- Carries the circuit board and lamp of an optical encoder over the end of a motor shaft.
- Datum: the flat seat on the motor, z = 0, and the shaft axis.
- Seat: a recess 33 mm across round a bore of 15.5 mm, 1.5 deep and concentric with the bearing.
- Board: 32 mm across, underside at z = 12. Three M2 x 18 screws on a 27.2 mm circle, at 60, 180 and 300°, go through it into the motor. Two 2 mm dowels at 30 and 210° on that circle locate it.
- Turning parts: a hub 8.6 mm across, with a 12 mm flange from z = 7.15 up, and a 21 mm glass disc whose underside is at z = 8.35.
- Lamp: 3 mm, at radius 8.5 and 120°. Its 3.8 mm flange lies from z = 2 to 3, and its leads run outward below and rise at radius 13.6.
- The optical gap allows 0.02 mm of error in the board's height.
- Clean, dry, warm; 4,000 a year.

The board's height and centre decide whether the encoder reads. So the base is one rigid piece, die-cast in A380, and the faces that count are machined from one pilot. That pilot is turned to 15.48 mm and 1.2 mm high, so it does not bottom in the bore.

Five posts stand on a 2.5 mm plate and are faced together at 12 mm. Three have 2.3 mm holes, so the board's screws clamp board and base to the motor at once. Two are reamed for the dowels. At 4.6 mm across the top, with 1.5° of draft, the posts pass the glass disc with about 0.7 mm to spare.

The lamp sits in a tower bored 3.05 mm, whose top at 6.3 mm stays below the disc. A slot cored from below lets its flange up to a stop and its leads out. The middle hole, 9.6 mm, clears the hub by 0.5 mm all round.

The model, in CadQuery:

```python
"""Encoder base."""

import math
import cadquery as cq

BODY = 40
SPIGOT_PLAY = 0.02
LEAD_IN = 0.3
CAST_STOCK = 0.5
CAST_DRAFT = 1.5
CORE_DRAFT = 3
CAST_FILLET = 0.8
FLANGE_T = 5
FRAME_L = 39.5
CENTRE_T = 8.5
HOUSING_L = 44
REAR_T = 4
FRAME_Z = FLANGE_T
CENTRE_Z = FRAME_Z + FRAME_L
HOUSING_Z = CENTRE_Z + CENTRE_T
REAR_Z = HOUSING_Z + HOUSING_L
GASKET_Z = REAR_Z + REAR_T
REAR_SHAFT_HOLE = 15.5  # bored with the bearing's seat; it centres the encoder
REAR_RECESS = 0.5
BASE_Z = GASKET_Z - REAR_RECESS
BASE_D = 33
BASE_PLAY = 0.4
BASE_T = 2.5
BASE_HOLE = 9.6
BASE_PILOT_H = 1.2
POST_PCD = 27.2
POST_ANGLES = (60, 180, 300)
POST_D = 4.6
POST_H = 12
DOWEL_ANGLES = (30, 210)  # two more posts, whose dowels locate the board
DOWEL = (2, 6)  # ISO 2338 m6
DOWEL_DRILL = 1.9
DOWEL_DEPTHS = (4.6, 5.4)  # reamed, drilled
M2_HOLE = 2.3
TRACK_R = 8.5  # lamp, code track, grating and detector lie on this radius
LAMP_ANGLE = 120
LAMP_Z = 102.5
LAMP_FLANGE_T = 1
LAMP_WAY = (4.8, 15)  # width, reach
TOWER = (3.05, 6.4, 6.3)  # bore, outside, height


def tan(degrees):
    return math.tan(math.radians(degrees))


def polar(radius, degrees):
    return radius * math.cos(math.radians(degrees)), radius * math.sin(math.radians(degrees))


def on_circle(diameter, angles):
    return [polar(diameter / 2, a) for a in angles]


def profile(*points):
    """Half the section of a round piece, as (radius, z)."""
    return cq.Workplane("XZ").polyline(points).close()


def blind_hole(diameter, depth, point=140):
    """A drilled hole that opens at z = 0 and runs toward -z."""
    r = diameter / 2
    return profile((0, 0), (r, 0), (r, -depth), (0, -depth - r / tan(point / 2))).revolve(360, (0, 0, 0), (0, 1, 0))


LAMP_AT = polar(TRACK_R, LAMP_ANGLE)
POSTS, DOWELS = on_circle(POST_PCD, POST_ANGLES), on_circle(POST_PCD, DOWEL_ANGLES)


def lamp_way():
    """Cored from below: the lamp's flange goes up against its ceiling, and its leads lie along it."""
    half, reach, bottom = LAMP_WAY[0] / 2, LAMP_WAY[1], -BASE_PILOT_H - CAST_STOCK
    outline = cq.Sketch().rect(reach - TRACK_R + half, 2 * half).vertices().fillet(1.5)
    return (
        cq.Workplane("XY", origin=((TRACK_R - half + reach) / 2, 0, bottom))
        .placeSketch(outline)
        .extrude(LAMP_Z + LAMP_FLANGE_T - BASE_Z - bottom, taper=CORE_DRAFT)
        .rotate((0, 0, 0), (0, 0, 1), LAMP_ANGLE)
    )


def cast_post(diameter, height, angle):
    """A drafted post with a fillet at its root, standing on z = 0."""
    top, root = diameter / 2, diameter / 2 + height * tan(angle)
    section = (
        cq.Sketch()
        .polygon([(0, -1), (root + 1, -1), (root + 1, 0), (root, 0), (top, height), (0, height), (0, -1)])
        .vertices(cq.selectors.NearestToPointSelector((root, 0, 0)))
        .fillet(CAST_FILLET)
    )
    return cq.Workplane("XZ").placeSketch(section).revolve(360, (0, 0, 0), (0, 1, 0))


def encoder_base_casting():
    s, (_, tower, height) = CAST_STOCK, TOWER
    rim, pilot, hole, end = (BASE_D - BASE_PLAY) / 2, REAR_SHAFT_HOLE / 2 + s, BASE_HOLE / 2 - s, -BASE_PILOT_H - s
    casting = profile(
        (0, end), (pilot - 0.1, end), (pilot, -s), (BASE_D, -s), (BASE_D, BASE_T), (0, BASE_T)
    ).revolve(360, (0, 0, 0), (0, 1, 0))
    post = cast_post(POST_D, POST_H + s - BASE_T, CAST_DRAFT)
    for x, y in POSTS + DOWELS:
        casting = casting.union(post.translate((x, y, BASE_T)))
    casting = casting.union(cast_post(tower, height - BASE_T, CORE_DRAFT).translate((*LAMP_AT, BASE_T)))
    # drafted rim and cored hole
    rise = POST_H + 2 * s
    envelope = profile(
        (hole + 0.2, end), (rim, end), (rim, -s), (rim - rise * tan(CAST_DRAFT), POST_H + s), (hole - 0.6, POST_H + s)
    ).revolve(360, (0, 0, 0), (0, 1, 0))
    return casting.intersect(envelope).cut(lamp_way())


c, pilot, hole = LEAD_IN, (REAR_SHAFT_HOLE - SPIGOT_PLAY) / 2, BASE_HOLE / 2
reamed, drilled = DOWEL_DEPTHS
machined = profile(
    (hole, -BASE_PILOT_H),
    (pilot - c, -BASE_PILOT_H),
    (pilot, c - BASE_PILOT_H),
    (pilot, 0),
    (BODY, 0),
    (BODY, POST_H),
    (hole, POST_H),
).revolve(360, (0, 0, 0), (0, 1, 0))
base = (
    encoder_base_casting()
    .intersect(machined)
    .copyWorkplane(cq.Workplane("XY", origin=(0, 0, POST_H)))
    .pushPoints(POSTS)
    .hole(M2_HOLE)
    .pushPoints(DOWELS)
    .hole(DOWEL[0], reamed)
    .pushPoints([LAMP_AT])
    .hole(TOWER[0])
)
for x, y in DOWELS:
    base = base.cut(blind_hole(DOWEL_DRILL, drilled).translate((x, y, POST_H)))

result = base
```
